Inside a robot's elbow, one part carries three 1.9 kg motors behind it and two gear shafts in front. Oil in front must not reach the motors. Positions are (across, up) in mm from the forearm axis.

- Motors A (78.4, 47.1) and C (40.1, −16.2): 50 mm spigot, 3 high, O-ring in the flange. Motor B (−19.7, 54.1) enters through a 33 mm sleeve with a plain 60 mm square flange. All: four M5 on a 70 circle, at 45°, and 0.25 mm of travel to set gear play. The pinions of A and C, up to 14.3 mm across, pass through the part.
- Bearings: 26 x 8 at (0, 0); 28 x 8 at (36.9, 63.9), loaded to 1.1 kN. Both lie 4 to 12 mm before the seat.
- Seat corners: (−60, −23), (−22, −63), (78, −63), (117, 3), (117, 82), (60, 106), (8, 106), (−60, 94).
- Seat threads M5: (−48, 5), (−12, −49), (81, −39), (99, −7), (64, 94), (8, 96). Dowels 6 mm: (−36, −25), (38, 95).
- First gear: 15 mm before the seat.
- 1,500 yearly.

Gear centres depend on this piece, so everything that places a shaft should come from one set-up. I mill it from 12 mm 6061-T6 plate, which ends flush with the bearings and leaves 3 mm to the first gear. The outline stays 1 mm inside the seat.

The bearing seats are 8 mm deep and 0.01 mm free, so the shafts slide home by hand. At 1.1 kN the larger one carries 1,100 / (28 x 8) = 5 MPa.

The motor openings are deliberately loose: 50.5 mm for the spigots and 33.5 mm for the sleeve. Each motor can then move 0.25 mm toward its wheel before its screws are tightened. The motors' threads are blind, so oil cannot follow them. The sleeve's flange is plain, so its O-ring groove is cut here. The joint with the seat has no groove: liquid flange sealant closes it, in a bead on the motors' side of the screws and dowels.

Six M5 screws sit in counterbores, clear of the gears. One dowel has a round hole and the other a slot pointing at it, so their distance may vary a little.

The model, in CadQuery:

```python
"""Motor plate. x points forward, from the motors to the gears, and the seat lies at x = 104.
y is across and z is up; the forearm axis lies at y = 0, z = 115. Motors 4, 5 and 6 are A, B and C."""

import math
import cadquery as cq

ELBOW_OFFSET = 115
LEAD = 0.5
FLOAT = 0.01  # play of a bearing ring that slides home by hand, G6 or g5
DOWEL_PLAY, DOWEL_TRAVEL = 0.02, 1.5  # room of a dowel that only clocks, across its slot and along it
PITCH = {3: 0.5, 4: 0.7, 5: 0.8, 6: 1, 8: 1.25, 10: 1.5, 12: 1.75, 16: 2}
TAP_DRILL = {3: 2.5, 4: 3.3, 5: 4.2, 6: 5, 8: 6.8, 10: 8.5, 12: 10.2}
CLEAR = {3: 3.4, 4: 4.5, 5: 5.5, 6: 6.6, 8: 9, 10: 11, 16: 18}
BEARING_6000 = {"bore": 10, "outside": 26, "width": 8}
BEARING_6001 = {"bore": 12, "outside": 28, "width": 8}
GLAND_WIDTH = 2.8
GLAND_DEPTH = 1.5


def polar(radius, angle, centre=(0, 0)):
    return (centre[0] + radius * math.cos(math.radians(angle)), centre[1] + radius * math.sin(math.radians(angle)))


def circle_of(diameter, count, start=0, centre=(0, 0)):
    return [polar(diameter / 2, start + 360 * k / count, centre) for k in range(count)]


WRIST_MOTOR = {"pilot": 50, "circle": 70, "screw": 5, "gland": 55}
MOTOR_SPIGOT = 3
MOTOR_SLIDE = 0.25  # a wrist motor is pushed up to so far toward its wheel until the play is gone, and then screwed tight
PINION_4, WHEEL_4 = {"module": 0.8, "teeth": 14}, {"module": 0.8, "teeth": 98}
LAY_PINION, TUBE_WHEEL = {"module": 1.25, "teeth": 13}, {"module": 1.25, "teeth": 105}
PINION_5, WHEEL_5 = {"module": 0.8, "teeth": 13}, {"module": 0.8, "teeth": 131}
PINION_6, WHEEL_6 = {"module": 0.8, "teeth": 15}, {"module": 0.8, "teeth": 93}


def centres(a, b):
    return a["module"] * (a["teeth"] + b["teeth"]) / 2


PLATE_X = 104
PLATE_THICK = 12
TUBE_AT = (0, ELBOW_OFFSET)
LAYSHAFT_WAY, MOTOR_4_WAY, MOTOR_5_WAY, MOTOR_6_WAY = 60, -22, 110, -22
LAYSHAFT_AT = polar(centres(LAY_PINION, TUBE_WHEEL), LAYSHAFT_WAY, TUBE_AT)
WRIST_MOTORS_AT = [polar(centres(PINION_4, WHEEL_4), MOTOR_4_WAY, LAYSHAFT_AT), polar(centres(PINION_5, WHEEL_5), MOTOR_5_WAY, TUBE_AT),
                   polar(centres(PINION_6, WHEEL_6), MOTOR_6_WAY, TUBE_AT)]
PLATE_SEAT = [(-60, 92), (-22, 52), (78, 52), (117, 118), (117, 197), (60, 221), (8, 221), (-60, 209)]
QUILL_D = 33
PLATE_SCREWS, PLATE_DOWELS = [(-48, 120), (-12, 66), (81, 76), (99, 108), (64, 209), (8, 211)], [(-36, 90), (38, 210)]


def motor_holes(motor, centre=(0, 0)):
    return circle_of(motor["circle"], 4, 45, centre)


PLATE_FRONT = PLATE_X + PLATE_THICK

plate = (
    cq.Workplane("YZ", origin=(PLATE_X, 0, 0))
    .polyline(PLATE_SEAT).close()
    .offset2D(-1)
    .extrude(PLATE_THICK)
    .edges("|X").fillet(9 - 1)
)

# Spigot bores and shaft holes of motors A and C, from the seat
plate = (
    plate.pushPoints(WRIST_MOTORS_AT[::2])
    .circle(WRIST_MOTOR["pilot"] / 2 + MOTOR_SLIDE)
    .cutBlind(MOTOR_SPIGOT + 0.5)
    .faces("<X").edges(cq.selectors.RadiusNthSelector(-1)).chamfer(0.3)
    .pushPoints(WRIST_MOTORS_AT[::2])
    .circle(18 / 2)
    .cutBlind(PLATE_THICK)
)

# Quill bore and gland of motor B
plate = (
    plate.pushPoints(WRIST_MOTORS_AT[1:2])
    .circle(QUILL_D / 2 + MOTOR_SLIDE)
    .cutBlind(PLATE_THICK)
    .faces("<X").edges(cq.selectors.RadiusNthSelector(1)).chamfer(LEAD)
    .pushPoints(WRIST_MOTORS_AT[1:2])
    .circle((WRIST_MOTOR["gland"] + GLAND_WIDTH) / 2)
    .circle((WRIST_MOTOR["gland"] - GLAND_WIDTH) / 2)
    .cutBlind(GLAND_DEPTH)
)

# Tapped holes of the motors, with the pilot drill's point
thread, pilot = WRIST_MOTOR["screw"] / 2, TAP_DRILL[WRIST_MOTOR["screw"]] / 2
tap_end = PLATE_X + 7.5
drill_end = tap_end + 3 * PITCH[WRIST_MOTOR["screw"]]
tap = (
    cq.Workplane("XY")
    .polyline([(PLATE_X, 0), (PLATE_X, thread), (tap_end, thread), (tap_end, pilot),
               (drill_end, pilot), (drill_end + pilot * math.tan(math.radians(20)), 0)])
    .close()
    .revolve(360, (0, 0, 0), (1, 0, 0))
)
for at in WRIST_MOTORS_AT:
    for y, z in motor_holes(WRIST_MOTOR, at):
        plate = plate.cut(tap.translate((0, y, z)))

# Bearing seats, from the front
plate = plate.copyWorkplane(cq.Workplane("YZ", origin=(PLATE_FRONT, 0, 0)))
for at, bearing in ((TUBE_AT, BEARING_6000), (LAYSHAFT_AT, BEARING_6001)):
    plate = plate.pushPoints([at]).cboreHole(20, bearing["outside"] + FLOAT, bearing["width"], bearing["width"] + 1)
plate = (
    plate.faces(">X").edges("%CIRCLE")
    .filter(lambda e: BEARING_6000["outside"] < 2 * e.radius() < BEARING_6001["outside"] + 1)
    .chamfer(LEAD)
)

# Screws and dowels; the slot points toward the first dowel
(y0, z0), (y1, z1) = PLATE_DOWELS
slot_width = 6 + DOWEL_PLAY
result = (
    plate.pushPoints(PLATE_SCREWS)
    .cboreHole(CLEAR[5], 10, PLATE_THICK - 6.5)
    .pushPoints(PLATE_DOWELS[:1])
    .hole(6)
    .pushPoints(PLATE_DOWELS[1:])
    .slot2D(slot_width + DOWEL_TRAVEL, slot_width, math.degrees(math.atan2(z0 - z1, y0 - y1)))
    .cutBlind(-PLATE_THICK)
)
```
